Terminal box for a servo motor, standing on top of its housing. Datum: centre of the box on the housing's flat; x toward the shaft end, y toward the cable side; millimetres.

- Flat 60 wide, with M5 threads at x = -40 and 30, y = ±21. Wire openings: 20 across at (-34, 0), 10 across at (22, -9). Each holds a rubber wire seal, whose rim lies on the flat, 2 thick and 24 or 12.9 across.
- From x = 46 the mounting flange stands 3 above the flat; the machine begins at x = 66.
- Cable side: M32 and M25 x 1.5 glands, 41 and 33 across flats.
- Inside: a terminal board 62 x 22, 26 high with its studs, on two M4 screws 22 apart; a brake terminal 20 x 14; an M5 earth screw.
- Removable cover on four M4 screws, 104 x 93 apart; it adds 10.5 above the stops on the rim. Top of the cover at most 65 above the flat.
- IP54; rough handling, cables pulled.
- 2,000 a year.

The room inside must be wider than the 60 mm flat. So the box stands on a 92 x 60 mm foot and spreads out 5.6 mm above the flat, which clears the flange by 2.6 mm.

Die casting in A380 gives 3.2 mm walls, a floor 7 mm thick over the foot and all the bosses at once; 4° of draft frees it from the die. The bosses lift the terminals off the floor and hold their threads.

Both glands sit on one milled flat, 44 mm apart, so the two nuts clear each other in any position. The wall there is about 6.2 mm thick: four turns of thread to resist a pulled cable.

Bosses 1.6 mm high round the foot's and the cover's screws stop metal on metal. They fix the squeeze of a 2 mm gasket and keep the screws tight. The rims of the two floor openings press on the wire seals below. With its stops the rim is 54.5 mm above the flat; the cover's 10.5 mm bring the top to 65 mm, which uses up the height allowed.

CAD program (CadQuery, mm):

```python
"""Terminal box. z = 0 is the underside of the foot, which stands 1.6 above the housing's flat."""

from math import radians, tan
import cadquery as cq

BLEND_R = 0.8
FIN_TIP = 93
STRIP_HALF = 30
LID_PITCH = (104, 93)
LID_TOP = 158
BOX_CORNER_R = 5.2
BOX_DRAFT = 4
NEAR_PAD, REAR_PAD, PAD_DRAFT = (72, 5, 18), (10, 24, 2), 0.6  # width, height of the lower edge, corner radius
ENTRY_PAD = (88, 5, 8)
BOX_WALL, FOOT_H, FLOOR_H, FLOOR_BLEND_R = 3.2, 4, 7, 0.6
FOOT_L, FOOT_AT = 92, -5
BOX_SCREW_PITCH = (70, 42)
LEAD_WAY_AT = (-34, 0)
LEAD_HOLE_D = 20
BRAKE_WAY_AT = (22, -9)
BRAKE_HOLE_D = 10
ENTRIES, ENTRY_H, ENTRY_FACE, ENTRY_WALL = ((32, -21), (25, 23)), 25, 50.8, 6.5  # thread and place, on the far wall
ENTRY_FLAT_H = 48.5  # one milled flat seats both glands, to 41 and 33 across their flats
BOARD_AT = 4
BOARD_BOSS_H = 10
STUD_PITCH = 22
BRAKE_TERMINAL_AT = (28, 8)
BRAKE_BOSS_H = 8
BOSS_POCKET_R, BOSS_POCKET_H = 4.5, 3.8  # the bosses over the foot are cored from below
EARTH_AT, EARTH_BOSS_R, EARTH_BOSS_H = (-28, -36), 5.5, 12
LID_H = 10.5
GASKET_GAP = 1.6
FOOT_STOP_R, RIM_STOP_R = 4.5, 3.3  # bosses round the screws span each gasket's gap, so that the screws clamp on metal
BOX_H = LID_TOP - FIN_TIP - 2 * GASKET_GAP - LID_H
PITCH = {4: 0.7, 5: 0.8}
CORE_DRILL = {4: 3.3, 5: 4.2}
CLEARANCE = {5: 5.5}
DRILL_POINT = 140
THREAD_DEPTH = {"lid": 11.5, "board": 9.5, "terminal": 7.5, "earth": 10.5}


def corners(pitch, at=0):
    return [(at + sx * pitch[0] / 2, sy * pitch[1] / 2) for sx, sy in ((1, 1), (-1, 1), (-1, -1), (1, -1))]


def lean(height, angle):
    return height * tan(radians(angle))


def drill_depth(d, thread):
    return thread + 2 * PITCH[d]


LID_SCREWS = corners(LID_PITCH)
BOX_SCREWS = corners(BOX_SCREW_PITCH, FOOT_AT)
BOARD_SCREWS = [(BOARD_AT, s * STUD_PITCH / 2) for s in (-1, 1)]


def turned(points):
    """A solid of revolution about z from its (radius, z) outline."""
    return cq.Workplane("XZ").polyline(points).close().revolve(360, (0, 0, 0), (0, 1, 0))


def tapped_hole(d, thread):
    """What drill and tap take away below z = 0."""
    core, depth = CORE_DRILL[d] / 2, drill_depth(d, thread)
    return turned([(0, 0), (d / 2, 0), (d / 2, -thread), (core, -thread), (core, -depth), (0, -depth - core / tan(radians(DRILL_POINT / 2)))])


def placed(tool, points):
    """Copies of a solid at the points."""
    shape = tool.val()
    return cq.Workplane("XY").pushPoints(points).eachpoint(lambda loc: shape.moved(loc))


def rounded(length, width, r):
    return cq.Sketch().rect(length, width).vertices().fillet(r)


def faces_at(body, z):
    """The flat faces of a piece that lie at the height z."""
    return body.faces("|Z").filter(lambda f: abs(f.Center().z - z) < 0.01)


def post(top_r, z, height, angle):
    """A cast boss or core pin that stands on z, with top_r at its free end."""
    return turned([(0, z), (top_r + lean(abs(height), angle), z), (top_r, z + height), (0, z + height)])


def lid_outline(r):
    """A rounded rectangle whose corners, of radius r, are centred on the lid's screws."""
    return rounded(LID_PITCH[0] + 2 * r, LID_PITCH[1] + 2 * r, r)


def box_taper(inset, bottom):
    """The box's drafted body from its rim down to z = bottom, inset from the outside."""
    r, less = BOX_CORNER_R - inset, lean(BOX_H - bottom, BOX_DRAFT)
    low = rounded(LID_PITCH[0] + 2 * (r - less), LID_PITCH[1] + 2 * (r - less), r)
    return (
        cq.Workplane("XY", origin=(0, 0, bottom))
        .placeSketch(low, lid_outline(r).moved(cq.Location((0, 0, BOX_H - bottom))))
        .loft(ruled=True)
    )


def box_pad(width, bottom, r, side):
    """A U-shaped pad on the -y side, which stands upright on the drafted wall."""
    flank = width / 2 - lean(BOX_H - bottom, 1)
    pad = (
        cq.Workplane("XZ")
        .polyline([(-width / 2, BOX_H), (-flank, bottom), (flank, bottom), (width / 2, BOX_H)])
        .close()
        .extrude(side)
        .edges("|Y")
        .edges("<Z")
        .fillet(r)
    )
    upright = cq.Workplane("XY", origin=(0, 0, BOX_H)).rect(2 * width, 2 * side).extrude(-BOX_H, taper=PAD_DRAFT)
    return pad.intersect(upright)


def box_body():
    end, side = (pitch / 2 + BOX_CORNER_R for pitch in LID_PITCH)
    foot = (
        cq.Workplane("XY", origin=(FOOT_AT, 0, FOOT_H))
        .placeSketch(rounded(FOOT_L, 2 * STRIP_HALF, 6))
        .extrude(-FOOT_H, taper=3)
    )
    body = (
        box_taper(0, FOOT_H)
        .union(box_pad(*NEAR_PAD, side))
        .union(box_pad(*ENTRY_PAD, side).rotate((0, 0, 0), (0, 0, 1), 180))
        .union(box_pad(*REAR_PAD, end).rotate((0, 0, 0), (0, 0, 1), -90))
        .union(foot)
    )
    body = body.newObject(faces_at(body, FOOT_H).val().innerWires()[0].Edges()).fillet(BLEND_R)
    body = body.union(placed(post(FOOT_STOP_R, 0, -GASKET_GAP, 3), BOX_SCREWS))
    body = body.cut(placed(post(BOSS_POCKET_R, 0, BOSS_POCKET_H, 3), [BRAKE_TERMINAL_AT, *BOARD_SCREWS]))
    return faces_at(body, BOSS_POCKET_H).edges().fillet(BLEND_R)


BOX_BOSSES = [*[(at, 4.5, BOARD_BOSS_H, 4, THREAD_DEPTH["board"]) for at in BOARD_SCREWS],
              (EARTH_AT, EARTH_BOSS_R, EARTH_BOSS_H, 5, THREAD_DEPTH["earth"]), (BRAKE_TERMINAL_AT, 4.5, BRAKE_BOSS_H, 4, THREAD_DEPTH["terminal"])]


def box_casting():
    depth = BOX_H - FLOOR_H
    thickening = (  # thickens the wall for the entries' threads
        cq.Workplane("XY", origin=(0, ENTRY_FACE - ENTRY_WALL + 5, FLOOR_H))
        .rect(LID_PITCH[0], 10)
        .extrude(depth, taper=1)
    )
    room = (
        box_taper(BOX_WALL, FLOOR_H)
        .cut(placed(post(BOX_CORNER_R + 0.1, FLOOR_H, depth, 1), LID_SCREWS))
        .cut(thickening)
    )
    box = box_body().cut(room)
    for at, r, height, d, thread in BOX_BOSSES:
        box = box.union(placed(post(r, FLOOR_H, height, 2), [at]))
        box = box.cut(placed(post(CORE_DRILL[d] / 2 - 0.35, FLOOR_H + height, -0.7 * thread, 2), [at]))
    box = faces_at(box, FLOOR_H).edges().fillet(FLOOR_BLEND_R)
    for at, d in ((LEAD_WAY_AT, LEAD_HOLE_D), (BRAKE_WAY_AT, BRAKE_HOLE_D)):  # their rims trap the bush and the grommet
        box = box.cut(placed(post(d / 2, FLOOR_H, -FLOOR_H, 3), [at]))
    box = box.cut(placed(post(CLEARANCE[5] / 2, FLOOR_H, -FLOOR_H - GASKET_GAP, 2), BOX_SCREWS))
    return box.union(placed(post(RIM_STOP_R, BOX_H, GASKET_GAP, 3), LID_SCREWS))


box = box_casting()
box = box.cut(placed(tapped_hole(4, THREAD_DEPTH["lid"]), [(x, y, BOX_H + GASKET_GAP) for x, y in LID_SCREWS]))
for (x, y), r, height, d, thread in BOX_BOSSES:
    box = box.cut(placed(tapped_hole(d, thread), [(x, y, FLOOR_H + height)]))
box = box.cut(
    cq.Workplane("XY", origin=(0, ENTRY_FACE, 0)).box(2 * LID_PITCH[0], 2, ENTRY_FLAT_H, centered=(True, False, False))
)
for d, x in ENTRIES:
    box = box.cut(cq.Workplane("XZ", origin=(x, ENTRY_FACE, ENTRY_H)).circle(d / 2).extrude(ENTRY_WALL + 1))

result = box
```
